- Main frame of a 215 g desk-top robot. It joins two gearmotors, a spine and a circuit board. Two are needed a year.
- Datum: the floor under the middle of the drive axle; x sideways, y forward, z up.
- Gearmotors: flat tops at z = 21. Each takes an M3 bolt at x = ±57.2, y = 5, and a 2 mm spring pin at x = ±59, y = 9.8.
- Spine: its underside lies at z = 46.5. M3 bolt at (0, 6); 2 mm spring pins at (−4, 2) and (4, 10).
- Board spacers: 6.5 mm across, standing at z = 46.5, with M3 bolts at (±27, 6).
- A toggle switch with an M5 bush must be in reach on the left side.
- Room: y up to 13, where a cell holder begins.
- Worst load: 7.9 N upward at one tyre, x = 80, while a hand presses on the board.

Apart from the toggle, everything bolts to two low faces and one high one, so a single bent strip does the job. I cut it by laser from 1.5 mm 5052-H32, which bends without cracking, and make it 12 mm wide. Four bends of 4 mm inner radius give a flat top, two legs at 55° and two feet.

The weakest section is at a spacer's 3.4 mm hole. There 7.9 N × 53 mm over a modulus of 8.6 × 1.5²/6 = 3.2 mm³ gives 130 MPa, against a yield near 190.

The holes are drilled in a jig after bending, so none is pulled oval. The pin holes are 2 mm for a press fit. The gearmotor bolts get 3.1 mm, closer than the 3.4 mm elsewhere, because they set the wheels' direction. The toggle goes through a 5.2 mm hole in the middle of the left leg, square to its face, with its lever outside.

The part in CadQuery (millimetres):

```python
"""Arch. The strip that carries everything, standing at its height above the floor. Here y = 0 is the strip's middle, 6 mm ahead of the axle."""

import math
import cadquery as cq

TYRE_D = 30
AXLE_Z = TYRE_D / 2
M3_HOLE = 3.4
M3_CLOSE = 3.1
DOWEL_D = 2
SERVO_X = 47  # rear cover from the centre plane
SERVO_W = 12
SERVO_BOLT = (5, 10.2)  # forward of the axle, and outward from the rear cover
SERVO_DOWEL = (9.8, 12)
SHEET, STRIP_W = 1.5, 12
ARCH_Y, ARCH_TOP, ARCH_SHOULDER, LEG_ANGLE, ARCH_BEND_R, FOOT_TIP = 6, 46.5, 35.5, 55, 4, 62.5
FOOT_Z = AXLE_Z + SERVO_W / 2
LEG_RISE = ARCH_TOP - SHEET - FOOT_Z
LEG_RUN = LEG_RISE / math.tan(math.radians(LEG_ANGLE))
FOOT_BOLTS, FOOT_DOWELS = [[(side * (SERVO_X + z), x) for side in (-1, 1)] for x, z in (SERVO_BOLT, SERVO_DOWEL)]
SPINE_DOWEL_AT = 4
SPINE_DOWELS = [(side * SPINE_DOWEL_AT, ARCH_Y + side * SPINE_DOWEL_AT) for side in (-1, 1)]
TOGGLE_HOLE = 5.2
TOGGLE_AT = (-ARCH_SHOULDER - LEG_RUN / 2, ARCH_Y, FOOT_Z + (SHEET + LEG_RISE) / 2)
SPACER_X = 27

ARCH_HOLES = [([(x, ARCH_Y) for x in (-SPACER_X, 0, SPACER_X)], M3_HOLE), (FOOT_BOLTS, M3_CLOSE),
              (SPINE_DOWELS + FOOT_DOWELS, DOWEL_D)]

foot, top = FOOT_Z + SHEET / 2, ARCH_TOP - SHEET / 2
mitre = SHEET / 2 * math.tan(math.radians(LEG_ANGLE / 2))
half = [
    (ARCH_SHOULDER + mitre, ARCH_TOP),
    (ARCH_SHOULDER + LEG_RUN + mitre, FOOT_Z + SHEET),
    (FOOT_TIP, FOOT_Z + SHEET),
    (FOOT_TIP, FOOT_Z),
    (ARCH_SHOULDER + LEG_RUN - mitre, FOOT_Z),
    (ARCH_SHOULDER - mitre, ARCH_TOP - SHEET),
]
arch = (
    cq.Workplane("XZ")
    .polyline(half + [(-x, z) for x, z in half[::-1]])
    .close()
    .extrude(STRIP_W / 2, both=True)
)

# the inside of each bend lies between the middle lines of foot and top, the outside beyond them
arch = (
    arch.edges("|Y")
    .filter(lambda e: abs(e.Center().x) < FOOT_TIP - 1 and foot < e.Center().z < top)
    .fillet(ARCH_BEND_R)
)
arch = (
    arch.edges("|Y")
    .filter(lambda e: abs(e.Center().x) < FOOT_TIP - 1 and not foot < e.Center().z < top)
    .fillet(ARCH_BEND_R + SHEET)
)

above = cq.Workplane("XY", origin=(0, -ARCH_Y, ARCH_TOP))
for points, d in ARCH_HOLES:
    arch = arch.copyWorkplane(above).pushPoints(points).hole(d)

toggle_hole = (
    cq.Workplane("XY", origin=(TOGGLE_AT[0], 0, TOGGLE_AT[2]))
    .transformed(rotate=(0, -LEG_ANGLE, 0))
    .circle(TOGGLE_HOLE / 2)
    .extrude(SHEET, both=True)
)

result = arch.cut(toggle_hole)
```
